A pump draws air from a glass tank through one hole in its end wall. The part wanted here passes through that hole from inside, carries the air, and pulls the outside fitting against the glass.

Measure from the wall's inner face. The wall is flat and 8.4 mm thick, the hole 12.5 mm. Outside stands a sleeve of 21 mm diameter, tapped M12 x 1.5, 12 mm deep, with its own seal against the glass. Inside, a rack plate passes up and down; its notch leaves a space 23 mm wide and 10 mm deep round the hole's axis.

The fitter tightens it from inside with a spanner, to 2 N m. Outside, someone pushing on a hose presses sideways on the fitting with 100 N, 47 mm from the glass, and it must not tip off. The air path is at least 4 mm. Vapours of methanol, acetonitrile and hexane. 500 a year.

It is a hollow bolt, turned from PP rod for the sake of the vapours, with its hexagon milled.

The head is 16 mm across flats, trimmed to 18 at the corners, and 5 thick. That clears the rack's notch by 2.5 mm a side. The M12 shank is 18 mm long: 8.4 lie in the wall and 9.6 in the sleeve, so it can't reach the end of the 12 mm thread before it pulls tight. The bore is 6 mm.

With a usual friction factor of 0.2, 2 N m gives 2000/(0.2 x 12) = 830 N. Over the 53 mm² left between thread root and bore that is 16 MPa, about half of PP's yield. The hose's 100 N pries with 100 x 47/10.5 = 450 N, so the fitting stays on until nearly half the pull has relaxed. How far it does relax, and whether the seal holds under that push, has to be tested.

The model, in CadQuery:

```python
"""Wall stem."""

import math

import cadquery as cq

M12 = (12, 1.5)
STEM_HEAD_D = 18
STEM_AF = 16
STEM_HEAD_T = 5
STEM_L = 18
AIR_D = 6


def root(size):
    """The diameter of a thread's chamfered start."""
    return round(size[0] - 1.4 * size[1], 1)


corner_r = STEM_AF / 2 / math.cos(math.radians(30))
corners = [
    (corner_r * math.cos(math.radians(a)), corner_r * math.sin(math.radians(a)))
    for a in range(30, 390, 60)
]

head = (
    cq.Workplane("XY")
    .polyline(corners)
    .close()
    .extrude(-STEM_HEAD_T)
    .intersect(cq.Workplane("XY").circle(STEM_HEAD_D / 2).extrude(-STEM_HEAD_T))
)

stem = (
    cq.Workplane("XY")
    .circle(M12[0] / 2)
    .extrude(STEM_L)
    .faces(">Z")
    .edges()
    .chamfer((M12[0] - root(M12)) / 2)
    .union(head)
    .faces(">Z")
    .workplane()
    .hole(AIR_D)
)

result = stem
```
